- Needed: green light at three openings round the nose of a small aircraft, 200,000 sets a year.
- Datum: x = 0 on the centre line, y forward, z = 0 on the floor of the openings.
- The nose wall is about 1 mm thick. Its outer face lies 0.13 mm (at z = 0) to 0.2 mm (at the rim) inside the outline with the corners (33.2, 25.3), (32.8, 68.5) and (14.4, 86.8), the last two with 30 mm radius, and their mirror images.
- The openings are notches from z = 0 to the wall's rim at z = 4, where an upper shell closes them.
- The middle opening runs from x = -8 to 8. Each side opening lies between the lines (17, 76) to (21.5, 83.5) and (25, 66.5) to (33, 69.5), mirrored on the left.
- A green lamp sits behind each opening, on a board about 5 mm above the notch floor.
- The nose gets bumped; nothing may be pushed in or fall out.

Three separate windows would each need their own fixing. One band behind the wall joins them, so a single piece drops into the notches from above. It is injection moulded in translucent green polycarbonate, which passes the light and stands knocks.

The band is 1.1 mm thick and 4 mm high, and ends at y = 66 on both sides. Three lenses reach from it through the openings with 0.1 mm clear at their edges, and stand about 0.4 mm proud of the wall.

The shape holds itself. The band behind the wall stops it from coming out forward, and the notch floor and the upper shell hold it in height. The rear edges of the side lenses run only about 20° off square to the centre line, so they meet the wall when the nose is bumped and stop the band from moving back.

A small wing on each side lens stands about 0.9 mm out of the wall.

The part in build123d (millimetres):

```python
"""Nose lens. Heights count from the ground under the aircraft: the floor of the openings, z = 0 in the brief, lies at z = 39 here."""

import math
from functools import cache
from build123d import *

WALL = 1.2
DRAFT = math.tan(math.radians(0.6))
PLAY = 0.1
RIM_Z = 43
WAIST = 21.3
TAIL_R = 100
TAIL = [(0, -55.4, TAIL_R), (18, -53.4, 5), (WAIST, -50.7, 2)]
HULL = [*TAIL, (WAIST, 18, 5), (33.2, 25.3, 5), (32.8, 68.5, 30), (14.4, 86.8, 30)]
LENS_Z, LENS_PROUD, LENS_END_Y = 39, 0.3, 66
LENS_WINDOWS = [[(-8, 80, 0), (8, 80, 0), (8, 90, 0), (-8, 90, 0)], [(17, 76, 0), (25, 66.5, 0), (33, 69.5, 0), (21.5, 83.5, 0)]]
LENS_WING = [(28.6, 68.6, 0), (30.2, 69, 0.4), (28.7, 72.7, 0.4), (26.6, 72, 0)]
SIDES = (1, -1)


def both(half):
    """A whole plan from its right half."""
    return [*half, *((-x, y, r) for x, y, r in reversed(half) if x)]


def sided(corners, side):
    return [(side * x, y, r) for x, y, r in corners]


def oblong(x, y, width, length, r=0):
    return [(x + i * width / 2, y + j * length / 2, r) for i, j in ((1, -1), (1, 1), (-1, 1), (-1, -1))]


def outline(corners, inset=0.0, z=0.0):
    """The face inside corners (x, y, radius) at height z, drawn in by inset all round."""
    points = [Vector(x, y, z) for x, y, _ in corners]
    sense = math.copysign(1, sum(a.cross(b).Z for a, b in zip(points, points[1:] + points[:1])))
    bends = []
    for k, (point, (_, _, radius)) in enumerate(zip(points, corners)):
        come, go = (point - points[k - 1]).normalized(), (points[(k + 1) % len(points)] - point).normalized()
        turn = math.atan2(come.cross(go).Z, come.dot(go))
        left = Vector(0, 0, 1).cross(come + go).normalized()
        corner = point + left * (sense * inset / math.cos(turn / 2))
        radius = radius and max(radius - inset * sense * math.copysign(1, turn), 0.2)
        reach, rise = radius * abs(math.tan(turn / 2)), radius * (1 / math.cos(turn / 2) - 1)
        bends.append((corner - come * reach, corner + left * math.copysign(rise, turn), corner + go * reach))
    edges = []
    for (start, middle, end), following in zip(bends, bends[1:] + bends[:1]):
        if (end - start).length > 1e-6:
            edges.append(Edge.make_three_point_arc(start, middle, end))
        if (following[0] - end).length > 1e-6:
            edges.append(Edge.make_line(end, following[0]))
    return Face(Wire(edges))


class Drafted(BasePartObject):
    """A plan carried through levels (z, inset); a level may bring a plan of its own as its third item."""

    def __init__(self, corners, *levels, mode=Mode.ADD):
        wires = [outline(own[0] if own else corners, inset, z).outer_wire() for z, inset, *own in sorted(levels, key=lambda level: level[0])]
        super().__init__(Solid.make_loft(wires, ruled=True), mode=mode)


class Rib(Drafted):
    """A rib, or the steel of a pocket: the plan holds at its tip, and it widens toward its root."""

    def __init__(self, corners, root, tip, mode=Mode.ADD):
        super().__init__(corners, (root, -DRAFT * abs(tip - root)), (tip, 0), mode=mode)


def lens_windows():
    return [LENS_WINDOWS[0], *(sided(LENS_WINDOWS[1], side) for side in SIDES)]


@cache
def make_nose_lens():
    """A band behind the frame's nose, with three lenses that reach through its rim."""
    back = WALL + PLAY + 1.1
    with BuildPart() as lens:
        Drafted(both(HULL), (LENS_Z, -LENS_PROUD), (RIM_Z, 0.08 - LENS_PROUD))
        with BuildPart(mode=Mode.INTERSECT):
            Drafted(both(HULL), (LENS_Z - 1, WALL + PLAY), (RIM_Z + 1, WALL + PLAY + 0.07))
            for window in lens_windows():
                Drafted(window, (LENS_Z - 1, PLAY - 0.01), (RIM_Z + 1, PLAY + 0.06))
        Drafted(both(HULL), (LENS_Z - 1, back + 0.05), (RIM_Z + 1, back - 0.02), mode=Mode.SUBTRACT)
        Rib(oblong(0, LENS_END_Y - 70, 80, 140), RIM_Z + 1, LENS_Z - 1, mode=Mode.SUBTRACT)
        for side in SIDES:
            Rib(sided(LENS_WING, side), LENS_Z, RIM_Z)
    return lens.part


result = make_nose_lens()
```
